If control fails, a robot's turning frame must be stopped mechanically, yet in service it needs a full half turn each way from its middle position. The stop hangs in a slot of the frame on a 16 mm sleeve, 36 mm long, and meets a single lug on the base. From the pivot's centre, the lug's top is 114 mm down and fixed parts that the stop must pass over reach up to 142 mm down. The slot's roof is 22 mm above; its cheeks stand 34 mm to either side, with their lower edges 66 mm down. The stretched arm brings about 3.6 kJ with its drive cut. The stop may be spoiled in a crash. It works in the open, in wash-down; 1,200 a year.

The stop may be sacrificed, so it absorbs the energy by bending. It is a plain round pin, because it is hit from both sides.

It swings freely until it leans on a cheek, 14° either way. At the lug that is about 30 mm, which makes up for the thickness of pin and lug and frees the full half turn. Then it bends over the cheek's edge. At 34 mm diameter, in 42CrMo4 hardened and tempered to 750 N/mm² yield, the plastic moment is 34³/6 × 750 = 4.9 kN m. Through 50° that takes about 4.3 kJ, against 3.6.

The pin reaches 139 mm below the pivot: 25 mm of overlap with the lug, 3 mm above the other fixed parts. The 16.2 mm cross hole lies at the pivot, where bending is nil, and the pin ends 17 mm above its centre.

It is turned from bright bar bought already tempered, with 2 mm chamfers, drilled in a jig and zinc-plated.

CAD program (build123d, mm):

```python
"""Stop pin."""

import math
from collections import namedtuple
from functools import cache
from build123d import *

LEAD_IN = 0.6  # chamfer on seats and shaft ends
PITCH = {3: 0.5, 4: 0.7, 5: 0.8, 6: 1, 8: 1.25, 10: 1.5, 12: 1.75, 16: 1.5}  # M16: a fine thread


def polar(radius, angle, about=(0, 0)):
    return about[0] + radius * math.cos(math.radians(angle)), about[1] + radius * math.sin(math.radians(angle))


WAYS = {"+X": (1, 0, 0), "-X": (-1, 0, 0), "+Y": (0, 1, 0), "-Y": (0, -1, 0), "+Z": (0, 0, 1), "-Z": (0, 0, -1)}
NEXT = {"X": "+Y", "Y": "+Z", "Z": "+X"}


def spot(axis, uv, level):
    return Vector({"X": (level, uv[0], uv[1]), "Y": (uv[0], level, uv[1]), "Z": (uv[0], uv[1], level)}[axis[-1]])


def sign(side):
    return -1 if side[0] == "-" else 1


def seat(side, uv=(0, 0), level=0, turn=0):
    """The place of a round piece whose Z looks to that side."""
    return Plane(spot(side, uv, level), WAYS[NEXT[side[-1]]], WAYS[side]).location * Rot(0, 0, turn)


def rounded_corners(points):
    """For each corner its one point, or the start, middle and end of its arc."""
    out = []
    for before, here, after in zip(points[-1:] + points[:-1], points, points[1:] + points[:1]):
        p, r = Vector(*here[:2]), here[2] if len(here) > 2 else 0
        a, b = (Vector(*before[:2]) - p).normalized(), (Vector(*after[:2]) - p).normalized()
        half = math.radians(a.get_angle(b)) / 2
        arc = [p + a * (r / math.tan(half)), p + (a + b).normalized() * (r / math.sin(half) - r), p + b * (r / math.tan(half))] if r else [p]
        out.append([(q.X, q.Y) for q in arc])
    return out


def outline(points, axis="Z", level=0):
    arcs, edges = [[spot(axis, q, level) for q in arc] for arc in rounded_corners(list(points))], []
    for arc, following in zip(arcs, arcs[1:] + arcs[:1]):
        if len(arc) == 3:
            edges.append(Edge.make_three_point_arc(*arc))
        if (following[0] - arc[-1]).length > 1e-5:
            edges.append(Edge.make_line(arc[-1], following[0]))
    return Wire(edges)


def sketch(points, axis="Z", level=0):
    return Face(outline(points, axis, level))


def slab(points, axis, start, end):
    return Solid.extrude(sketch(points, axis, start), spot(axis, (0, 0), end - start))


def spun(points, axis="Z", uv=(0, 0)):
    """The outline (radius, level) revolved about a line along the axis."""
    return seat("+" + axis[-1], uv) * Solid.revolve(sketch(points, "Y"), 360, Axis.Z)


def steps(start, *runs, bore=False, edge=LEAD_IN):
    """The line (radius, z) of a shaft or bore from its (diameter, end) runs, with a chamfer on each edge that stands out."""
    way, line = -1 if bore else 1, []
    for k, (d, end) in enumerate(runs):
        before, after = (way * (d - runs[j][0]) / 2 if 0 <= j < len(runs) else edge for j in (k - 1, k + 1))
        a, b = (min(max(rise, 0), edge) * bool(d) for rise in (before, after))
        line += [(d / 2 - way * a, start), (d / 2, start + a), (d / 2, end - b), (d / 2 - way * b, end)]
        start = end
    return [p for p, q in zip(line, [None] + line) if q is None or math.dist(p, q) > 1e-6]


Turned = namedtuple("Turned", "outside inside", defaults=[None])


def half_section(piece):
    inside = piece.inside or [(0, piece.outside[0][1]), (0, piece.outside[-1][1])]
    while len(inside) > 2 and inside[0][0] == inside[1][0] == inside[2][0] == 0:
        inside = [inside[0], *inside[2:]]
    return sketch([*piece.outside, *inside[::-1]], "Y")


Drilled = namedtuple("Drilled", "side uv level d depth kind through", defaults=["drill", False])  # drill, tap, ream, flat, bored; paired: reamed to its bottom with its mate screwed on
Bore = namedtuple("Bore", "side uv level d height core mouth", defaults=[0, 0])  # core: open already; mouth: a seat, chamfered that far above its floor
Pocket = namedtuple("Pocket", "side points level height open", defaults=[False])  # open: a face that the cutter may run over


def drill_depth(hole):
    """How deep the drill's full diameter goes."""
    return hole.depth + (1 if hole.through else {"tap": 2.5 * PITCH.get(hole.d, 0), "ream": 1.5, "paired": 1.5}.get(hole.kind, 0))


def drill_size(hole):
    return round((hole.d - {"tap": PITCH.get(hole.d, 0), "ream": 0.2, "bored": 0.5}.get(hole.kind, 0)) * 20) / 20


def cutter(cut):
    """The room that a feature takes away."""
    if isinstance(cut, Pocket):
        return slab(cut.points, cut.side, cut.level, cut.level + sign(cut.side) * cut.height)
    r = cut.d / 2
    if isinstance(cut, Bore):
        line = [(0, 0), (r, 0), *([(r, cut.mouth - LEAD_IN), (r + LEAD_IN + 0.2, cut.mouth + 0.2), (0, cut.mouth + 0.2)] if cut.mouth else [(r, cut.height), (0, cut.height)])]
    elif cut.through or cut.kind in ("flat", "bored"):
        line = [(0, -cut.depth - cut.through), (r, -cut.depth - cut.through), (r, 1), (0, 1)]
    else:
        core, deep = drill_size(cut) / 2, drill_depth(cut)
        line = [(0, -deep - core * math.tan(math.radians(20))), *([(core, -deep), (core, -cut.depth)] if core < r else []), (r, -cut.depth), (r, 1), (0, 1)]
    return seat(cut.side, cut.uv, cut.level) * spun(line)


def machine(cuts):
    """Cuts the features from the part that is being built: faces and bores, then holes."""
    for cut in cuts:
        if not isinstance(cut, Drilled):
            add(cutter(cut), mode=Mode.SUBTRACT)
    for kinds in (("flat",), ("bored",), ("drill",), ("tap", "ream", "paired")):
        if holes := [cutter(c) for c in cuts if isinstance(c, Drilled) and c.kind in kinds]:
            add(holes, mode=Mode.SUBTRACT)


def tip(teeth):
    return teeth.module * (teeth.count + 2 + 2 * teeth.shift)


def half_tooth(module, count, shift, thinned, radius, degrees=20):
    """Half of the angle that an involute tooth takes at that radius."""
    pressure, pitch = math.radians(degrees), module * count / 2
    here = math.acos(min(pitch * math.cos(pressure) / radius, 1))
    thick = module * (math.pi / 2 + 2 * shift * math.tan(pressure)) - thinned
    return math.degrees(thick / (2 * pitch) + math.tan(pressure) - pressure - math.tan(here) + here)


def tooth_gaps(teeth):
    """The sketch of all that the hob takes from a blank."""
    top = tip(teeth) / 2 + 0.05
    root = tip(teeth) / 2 - 2.25 * teeth.module
    foot = max(root, teeth.module * teeth.count / 2 * math.cos(math.radians(20)))
    edges, step = [], 360 / teeth.count
    point = lambda r, k, way: Vector(*polar(r, k * step + way * half_tooth(*teeth[:4], r)), teeth.start)
    for k in range(teeth.count):
        for way in (-1, 1):
            edges.append(Edge.make_three_point_arc(*[point(r, k, way) for r in (foot, 0.55 * foot + 0.45 * top, top)]))
            if foot > root:
                edges.append(Edge.make_line(point(root, k, way), point(foot, k, way)))
        edges += [Edge.make_line(point(top, k, -1), point(top, k, 1)), Edge.make_line(point(root, k, 1), point(root, k + 1, -1))]
    return Face(Wire.make_circle(top + 1, Plane.XY.offset(teeth.start)), [Wire(edges)])


def hob(teeth):
    extrude(tooth_gaps(teeth), teeth.end - teeth.start, dir=(0, 0, 1), mode=Mode.SUBTRACT)


STOP_PIVOT_Z, STOP_PIN_D, STOP_PIN_END = 298, 34, 159
STOP_SLEEVE_D = 16


def round_piece(shape, teeth=None, cuts=()):
    with BuildPart() as piece:
        revolve(half_section(shape), Axis.Z)
        if teeth:
            hob(teeth)
        machine(cuts)
    return piece.part


STOP_PIN = (Turned(steps(STOP_PIN_END - STOP_PIVOT_Z, (STOP_PIN_D, 17), edge=2)), None, [Drilled("+X", (0, 0), STOP_PIN_D / 2, STOP_SLEEVE_D + 0.2, STOP_PIN_D, through=True)])


@cache
def make_stop_pin():
    return round_piece(*STOP_PIN)


result = make_stop_pin()
```
